Between a mower's gear motor and its wheel, this part holds the wheel shaft's bearings so that the gearbox takes no side load. All positions run outward along the shaft from the gearbox face. A 60 mm square steel plate fills 0 to 2.66 mm; the gearbox's 25 mm pilot passes through it up to 4.5 mm, and four screw heads, 7.6 mm across and 2.2 mm high, stand on it on a 35 mm circle, on the diagonals. Four 4.2 mm screws on a 46 mm square go through to the chassis. The shaft has an 18 mm head from 5 to 26 mm; beyond it sit two 12 × 28 × 8 bearings, at 26 and 39 mm, and a 28 × 7 mm seal at 49.5 mm. The turning wheel hub starts at 58.2 mm. A kerb puts 383 N across the shaft at 56.5 mm, in mud and spray. Yearly need: 40,000.

Both bearings must share one axis and stay on it under 383 × 26.5 / 13 = 780 N at the outer one. At 40,000 a year that suits an A380 die casting with a machined bore.

The casting is clamped by its flange and bored to 27.98 mm, a light press fit for the bearings. A lip at 26 mm stops the inner one, and a circlip groove at 47 mm holds the outer one. The seal presses into the same bore, and the housing ends at 57 mm, 1.2 mm short of the hub. The wall round the bearings is at least 3.4 mm, apart from the groove.

Inside, four ribs pass between the screw heads and centre the housing on the gearbox's pilot. A groove 1.15 mm deep in the foot squeezes a 1.5 mm O-ring against the plate. The 3.5 mm flange is tied to the barrel by a cone and four gussets, all with draft.

CAD program (CadQuery, mm):

```python
"""Drive housing. With stock: the die casting, before its bore is machined."""

import math
import cadquery as cq

SIDES = (-1, 1)  # left, right


def slope(degrees):
    return math.tan(math.radians(degrees))


BIG_HOLE = 4.6
PLATE_T = 2.66
FLANGE = 60
FLANGE_T = 3.5
FLANGE_PITCH = 46
GEAR_PILOT = 25
RING_D = 48
RING_GROOVE = 1.15
BEARING_SEAT = 27.98
BEARING_W = 8
BEARING_Z = (26, 39)
CLIP_Z = BEARING_Z[1] + BEARING_W
HOUSING_END = 57
LEAD_IN = 0.6
FLANGE_SCREWS = [(a * FLANGE_PITCH / 2, b * FLANGE_PITCH / 2) for a in SIDES for b in SIDES]


def oblong(x0, x1, y0, y1, z):
    return cq.Wire.makePolygon([(x0, y0, z), (x1, y0, z), (x1, y1, z), (x0, y1, z)], close=True)


def stack(*wires):
    """A solid through oblongs at rising levels."""
    return cq.Workplane(obj=cq.Solid.makeLoft(list(wires), True))


def turned(*profile):
    """A solid about z from a closed profile of (radius, z)."""
    return cq.Workplane("XZ").polyline(profile).close().revolve(360, (0, 0, 0), (0, 1, 0))


def peg(d, z0, z1, draft=1.0):
    """A boss or core pin: d across at z0, narrowing toward z1."""
    return turned((0, z0), (d / 2, z0), (d / 2 - abs(z1 - z0) * slope(draft), z1), (0, z1))


stock = 0

face, lip, r = PLATE_T + FLANGE_T, BEARING_Z[0], BEARING_SEAT / 2
cone = turned((0, PLATE_T), (24.9, PLATE_T), (24.5, face + 3), (r + 4.2, face + 10), (r + 3.4, HOUSING_END), (0, HOUSING_END))
flange_line = cq.Sketch().rect(FLANGE, FLANGE).vertices().fillet((FLANGE - FLANGE_PITCH) / 2)
housing = (
    cq.Workplane("XY", origin=(0, 0, PLATE_T))
    .placeSketch(flange_line)
    .extrude(FLANGE_T, taper=2)
    .union(cone)
)

web = stack(
    oblong(r + 1, FLANGE / 2 - 1, -1.6, 1.6, face - 1),
    oblong(r + 1.05, FLANGE / 2 - 1.05, -1.55, 1.55, face + 1),
    oblong(r + 1.05, r + 2.5, -1, 1, lip + 8),
)
for angle in (0, 90, 180, 270):
    housing = housing.union(web.rotate((0, 0, 0), (0, 0, 1), angle))

housing = housing.cut(
    turned((0, PLATE_T), (21.8, PLATE_T), (21.5, face + 2), (r + 1.2, face + 9), (r + 0.9, lip - 3), (r - 1.9, lip - 3), (r - 2, lip), (0, lip))
)

# ribs between the gearbox's screws centre it on the pilot
grow = (lip - 2 - PLATE_T) * slope(1)
rib = stack(
    oblong(GEAR_PILOT / 2 + 0.06, 23, -1.2, 1.2, PLATE_T),
    oblong(GEAR_PILOT / 2 + 0.06 - grow, 23 + grow, -1.2 - grow, 1.2 + grow, lip - 2),
).intersect(cone)
for angle in (0, 90, 180, 270):
    housing = housing.union(rib.rotate((0, 0, 0), (0, 0, 1), angle))

inner, outer, deep = RING_D / 2, RING_D / 2 + 2, PLATE_T + RING_GROOVE
housing = housing.cut(turned((inner - 0.05, PLATE_T), (outer + 0.05, PLATE_T), (outer, deep), (inner, deep)))

screw_hole = peg(BIG_HOLE + 0.3, face, PLATE_T, 2)
for x, y in FLANGE_SCREWS:
    housing = housing.cut(screw_hole.translate((x, y, 0)))

if stock:
    housing = (
        housing.cut(peg(2 * (r - stock) + 0.7, HOUSING_END, lip + stock, 0.9))
        .cut(peg(2 * (r - 2), lip, lip + stock, 0))
        .union(turned((r - 2, lip), (r, lip), (r, lip + stock / 2), (r - 2, lip + stock / 2)))
    )
else:
    # seats of two 6001 bearings and a 12 x 28 seal, groove DIN 472
    housing = housing.cut(
        turned((0, lip), (r, lip), (r, CLIP_Z), (r + 0.7, CLIP_Z), (r + 0.7, CLIP_Z + 1.3), (r, CLIP_Z + 1.3),
               (r, HOUSING_END - LEAD_IN), (r + LEAD_IN, HOUSING_END), (0, HOUSING_END))
    )

result = housing
```
